A drone's avionics sit on a flat deck under a removable plastic canopy, and hosing down must not reach them. The seal lies on the deck and meets the inside of the canopy's upright skirt all round. Seen from above, from the aircraft's centre, the skirt's outside runs through (±50, -470), (±137, -402), (±211, -403), (±220, -350), (±168, -232) and (±88.7, -232), then steps in to (±77, -243.7); its wall is 2.2 mm. The first five of these points lie 4 to 8 mm above the deck, and from there down the skirt flares by 2°. The deck's own edge runs through (±46, -466), (±135, -398), (±207, -399), (±215, -351), (±164, -235), (±92, -235) and (±85, -242). Button-head M4 screws stand on the deck close to this line, at (±50, -254), (±142, -244), (±205, -359), (±199.6, -389.5) and (±15.5, -457), and 8.5 mm canopy bosses come down at (±85, -426) and (±178, -305). The canopy comes off for service. 1,200 a year.

The canopy slides down past the seal, so I seal on the edge of a flat ring and not on its top face. The ring's outline is drawn 1 mm proud of the skirt's inner face at the given points. At the foam's height the skirt has flared a little, which leaves a squeeze of 0.8 to 1 mm. A canopy that settles 1 mm higher or lower changes it by less than 0.04 mm.

Closed-cell foam 3 mm thick is soft enough for a thin plastic wall and takes up no water. The band is 10 mm wide. Across the back, between x = ±77, all of it lies on the deck; elsewhere its outer 1.8 to 4.4 mm hang over the deck's edge, which leaves at least 5.6 mm to glue where no hole bites. Holes of 9 mm clear the screw heads and 9.5 mm ones the bosses. Where they bite into the band, the narrowest place keeps 4.6 mm, beside the screws at x = ±50. The narrowest glued strip is 3.4 mm, beside the bosses at x = ±85, where the band overhangs.

A steel-rule die cuts the ring in one piece. Strip laid by hand would leave a joint at every corner, each a possible leak.

The part in build123d (millimetres):

```python
"""Canopy gasket. Stuck on the upper deck; its edge presses into the canopy's skirt all round, above the notches that let the arms and the frame through."""

from math import cos, radians, sin, tan
from build123d import *

WHEELBASE = 1950
ARM_Z = 565
SWEEP = 10  # of the side arms, from the cross axis
END_REACH, FRONT_REACH, REAR_REACH = 481, 547, 615  # hinge face to motor axis
ARMS = [  # name, heading, reach, way it folds about z
    ("front", -90, END_REACH, 1),
    ("front right", -SWEEP, FRONT_REACH, 1),
    ("rear right", SWEEP, REAR_REACH, -1),
    ("rear", 90, END_REACH, 1),
    ("rear left", 180 - SWEEP, REAR_REACH, 1),
    ("front left", 180 + SWEEP, FRONT_REACH, -1),
]
RAIL_X = 142
RAIL_SCREWS = (244, 272, 326)  # y, at each end
CROSS_Y = 254
CROSS_SCREWS = (-110, -50, 50, 110)
CANOPY_SEAL_W, CANOPY_SEAL_T, CANOPY_SEAL_SQUEEZE = 10, 3, 1
CANOPY_WALL = 2.2
CANOPY_CORNERS = {
    "nose": (50, -470, 26), "waist": (137, -402, 28), "wing": (211, -403, 28), "tip": (220, -350, 28), "heel": (168, -232, 30),
    "brow": (47, -458, 50), "spine1": (53, -430, 62), "spine2": (60, -388, 80), "crown": (66, -360, 92), "back": (97, -234, 86),
    "cheek": (119, -392, 46), "knuckle": (133, -370, 51), "gill1": (130, -330, 58), "gill2": (121, -305, 71),
    "temple": (126, -285, 76), "nape": (128, -233.5, 69), "shoulder": (166, -233, 52),
}
CANOPY_SKIRT = ["nose", "waist", "wing", "tip", "heel"]
CANOPY_BAY_Y = -243
CANOPY_BOSSES = [(side * x, y) for x, y in ((178, -305), (85, -426)) for side in (1, -1)]
BOSS_D = 8.5
PANEL_HALF_W = 77
ROOT_L = 87
LONG_ROOT_L = ROOT_L + REAR_REACH - FRONT_REACH
ROOT_SCREWS = [(x, y) for x in (12, 70) for y in (-15.5, 15.5)]  # from the inner end
FORK_THREAD_L = 20
CUT = Mode.SUBTRACT
UP = (Align.CENTER, Align.CENTER, Align.MIN)


def rod(d, start, end, mode=Mode.ADD, draft=0):
    """A cylinder from start to end, which narrows on the way if it has draft."""
    way = Vector(end) - Vector(start)
    with Locations(Plane(start, z_dir=way).location):
        if draft:
            Cone(d / 2, d / 2 - way.length * tan(radians(draft)), way.length, align=UP, mode=mode)
        else:
            Cylinder(d / 2, way.length, align=UP, mode=mode)


def posts(d, z0, z1, places=((0, 0),), mode=Mode.ADD, draft=0):
    """Upright cylinders."""
    for x, y in places:
        rod(d, (x, y, z0), (x, y, z1), mode, draft)


def bores(d, z0, z1, places=((0, 0),), draft=0):
    posts(d, z0, z1, places, CUT, draft)


def both_halves(right):
    return [*right, *[(-x, y) for x, y in reversed(right)]]


def polar(radius, angle):
    return radius * cos(radians(angle)), radius * sin(radians(angle))


MID = Pos(0, 0, ARM_Z)
PODS = [MID * Pos(*polar(WHEELBASE / 2, 60 * k - 90)) * Rot(0, 0, heading) for k, (_, heading, _, _) in enumerate(ARMS)]
SHORT_ROOTS = (0, 2, 3, 4)
ROOTS = [pod * Pos(-ARMS[k][2] - FORK_THREAD_L - (ROOT_L if k in SHORT_ROOTS else LONG_ROOT_L), 0, 0) for k, pod in enumerate(PODS)]
DECK_ROOTS = [MID.inverse() * ROOTS[k] for k in (5, 0, 1)]
DECK_SCREWS = [
    *[tuple((root * Pos(x, y)).position)[:2] for root in DECK_ROOTS for x, y in ROOT_SCREWS],
    *[(side * RAIL_X, -y) for side in (1, -1) for y in RAIL_SCREWS],
    *[(x, -CROSS_Y) for x in CROSS_SCREWS],
]

heel_y, inset = CANOPY_CORNERS["heel"][1], CANOPY_WALL - CANOPY_SEAL_SQUEEZE
skirt = [*[CANOPY_CORNERS[name][:2] for name in CANOPY_SKIRT], (PANEL_HALF_W + heel_y - CANOPY_BAY_Y + 0.7, heel_y), (PANEL_HALF_W, CANOPY_BAY_Y - 0.7)]
with BuildPart() as gasket:
    for amount, mode in ((inset, Mode.ADD), (inset + CANOPY_SEAL_W, CUT)):
        with BuildSketch():
            Polygon(*both_halves(skirt), align=None)
            offset(amount=-amount, kind=Kind.INTERSECTION)
        extrude(amount=CANOPY_SEAL_T, mode=mode)
    bores(9, 0, CANOPY_SEAL_T, DECK_SCREWS)
    bores(BOSS_D + 1, 0, CANOPY_SEAL_T, CANOPY_BOSSES)

result = gasket.part
```
